The removable deck of a small robot has one electrical lead, which parts at a latching connector under the deck. Design what holds the fixed half.

Datum: the connector's axis, which is horizontal. The underside of the deck plate is 24 mm above it. The plate is mild steel, 1.5 thick, with a slot of 20.2 by 1.7 straight above, its long side square to the connector's axis. Whatever uses the slot must end flush with the upper face, where goods stand.

The connector's body is 11 wide and 13 high. It pushes in along its axis and snaps behind a panel 1.5 thick, with a flange that stands out 2 mm all round.

Allow for a hand pulling with 50 N along the axis. Fingers reach in here without a view. It is dry, and we build 150 decks a year.

The connector wants a 1.5 mm panel standing square to its axis, and the deck offers a slot straight above. A flat tab hanging from the deck does both without a bend.

It is laser-cut from 1.5 mm S235, so it can be welded to the plate and coated with it. A tongue 20 mm wide and 1.5 high fills the slot to the upper face and locates the tab. The shoulders beside it rest against the underside.

The window is 11.2 by 13.2 mm. With the tab 26 mm wide, 7.4 mm remains on each side and 6.4 below, which backs the 2 mm flange all round.

A 50 N pull at 24 mm bends the root with 1.2 N m. If the tongue, 20 by 1.5, takes that alone, it sees 160 MPa, still inside the steel's 235. The lower corners are rounded to 4 mm for the fingers. That alone is not enough: laser-cut edges left sharp along both faces can cut a hand that feels its way in. So the sides, the lower edge and its corners are broken by 0.4 mm on both faces, before the tab is welded. This leaves 7 mm of flat face beside the window and 6 below, still ample for the flange. The window's own edges stay square, because the connector snaps behind them.

CAD program (CadQuery, mm):

```python
"""Plug tab, drawn lying flat: the origin is on the connector's axis, which runs along z, and y is up."""

import cadquery as cq

SHEET, PLATE = 1.5, 3  # the two steel thicknesses
TENON = 20
TENON_PLAY = 0.2
EDGE_BREAK = 0.4  # chamfer on the cut edges that a hand meets
BOX_H = 145
BOX_Z = 133
BOX_TOP = BOX_Z + BOX_H
POST_L = 103
DECK_Z = BOX_TOP + POST_L + PLATE  # underside of the deck plate
COUPLER = (11, 22, 13)
COUPLER_AT = (130, 165, DECK_Z - 24)
PLUG_TAB_W = 26

drop = DECK_Z - COUPLER_AT[2]
tongue = (
    cq.Workplane("XY")
    .box(TENON, SHEET, SHEET, centered=(True, False, False))
    .translate((0, drop, 0))
)
window = (
    cq.Workplane("XY")
    .rect(COUPLER[0] + TENON_PLAY, COUPLER[2] + TENON_PLAY)
    .extrude(SHEET)
)

# sides, lower edge and corners, on both faces; the window stays square for the snap, tongue and shoulders for the weld
tab = (
    cq.Workplane("XY")
    .center(0, (drop - PLUG_TAB_W / 2) / 2)
    .rect(PLUG_TAB_W, drop + PLUG_TAB_W / 2)
    .extrude(SHEET)
    .edges("|Z and <Y")
    .fillet(4)
    .faces("|Z")
    .edges("not >Y")
    .chamfer(EDGE_BREAK)
    .union(tongue)
    .cut(window)
)

result = tab
```
